- Last gear of a toy robot's wheel drive, turning the axle at 55 rpm with up to 0.15 N m, in grease.
- Datum: middle of the gearbox on the axle; z along the axle, mm.
- Driving pinion: acetal, 12 teeth, module 0.5, profile shift +0.25, axis 12.9 away, teeth from z −5.8 to −1. The ratio must be 40 to 12.
- On the pinion's shaft: a wheel 15.7 across at z 2.2 to 5.3.
- Case: acetal bearings, bore 8.0, from z ±6.0 to ±9.3.
- Axle: a cross 4.8 over arms 1.8 thick. It is pushed in from either end, and its barbs catch behind the far end; stops 18.9 apart.
- Quantity: 120,000 a year.

Pinion and bearings are acetal, so this gear is PA6: unlike plastics wear each other less. Moulding gives teeth, journals and the cross hole in one piece.

It has 40 teeth with a shift of −0.25, which balances the pinion's. The torque puts 0.15 / 0.010 = 15 N on the teeth. They are 3.8 mm wide, and with a form factor of about 0.35 the root stress is 15 / (3.8 × 0.5 × 0.35) = 23 MPa.

The toothed disc sits at one end, because the wheel beside the pinion leaves only 5 mm of radius at the other. The hub there is 4.5 mm or less in radius. Journals of 7.8 mm run in the case with 0.2 mm of play. The gear is 18.6 mm long, which leaves 0.3 mm between the axle's stops.

The cross hole is tight in the middle and widens toward both ends, so the axle enters from either side. A groove thins the disc to a 2.4 mm web.

The model, in CadQuery:

```python
"""Output gear."""

import math
import cadquery as cq

CROSS = 4.8
CROSS_ARM = 1.8
MODULE, BACKLASH, SHIFT = 0.5, 0.07, 0.25
OUTPUT_Z = 40
CASE_HALF = 9.3
GEAR_HALF = 5.8
JOURNAL_D = 7.8


def both(half):
    """A symmetric outline from its right half."""
    return half + [(-x, y) for x, y in reversed(half)]


def turned(corners):
    """A section of (radius, height) corners, revolved."""
    return cq.Workplane("XZ").polyline(corners).close().revolve(360, (0, 0), (0, 1))


def cross(size=CROSS, arm=CROSS_ARM):
    s, a = size / 2, arm / 2
    return both([(a, -s), (a, -a), (s, -a), (s, a), (a, a), (a, s)])


def polar(r, angle):
    return (r * math.cos(math.radians(angle)), r * math.sin(math.radians(angle)))


def teeth(count, shift, z0, z1):
    """An involute spur gear of 20 degrees, with a tooth on +x."""
    pitch, alpha = MODULE * count / 2, math.radians(20)
    base, tip, root = pitch * math.cos(alpha), pitch + MODULE * (0.95 + shift), pitch - MODULE * (1.3 - shift)

    def involute(r):
        a = math.acos(min(base / r, 1))
        return math.tan(a) - a

    def half(r):
        thickness = MODULE * (math.pi / 2 + 2 * shift * math.tan(alpha)) - BACKLASH
        return math.degrees(thickness / 2 / pitch + involute(pitch) - involute(r))

    radii = (root, (root + tip) / 2, tip)
    profile = cq.Workplane("XY", origin=(0, 0, z0))
    for k in range(count):
        mid = 360 * k / count
        up, down = ([polar(r, mid + way * half(r)) for r in radii] for way in (-1, 1))
        profile = profile.lineTo(*up[0]) if k else profile.moveTo(*up[0])
        profile = profile.threePointArc(up[1], up[2]).lineTo(*down[2]).threePointArc(down[1], down[0])
    return profile.close().extrude(z1 - z0)


end = CASE_HALF
gear = teeth(OUTPUT_Z, -SHIFT, -5.4, -1.6)
gear = gear.union(turned([
    (0, -end), (JOURNAL_D / 2, -end), (JOURNAL_D / 2, -GEAR_HALF), (4.5, -GEAR_HALF), (4.5, -1.6),
    (4.4, GEAR_HALF), (JOURNAL_D / 2, GEAR_HALF), (JOURNAL_D / 2, end), (0, end),
]))
gear = gear.cut(turned([(4.7, -1), (4.9, -3), (7.4, -3), (7.6, -1)]))  # web

mouth = [
    cq.Wire.makePolygon([cq.Vector(x, y, z) for x, y in cross(CROSS + 2 * grow, CROSS_ARM + 2 * grow)], close=True)
    for z, grow in ((end + 0.1, 0.11), (1.9, 0.03), (-1.9, 0.03), (-end - 0.1, 0.11))
]
gear = gear.cut(cq.Workplane(obj=cq.Solid.makeLoft(mouth, True)))

result = gear
```
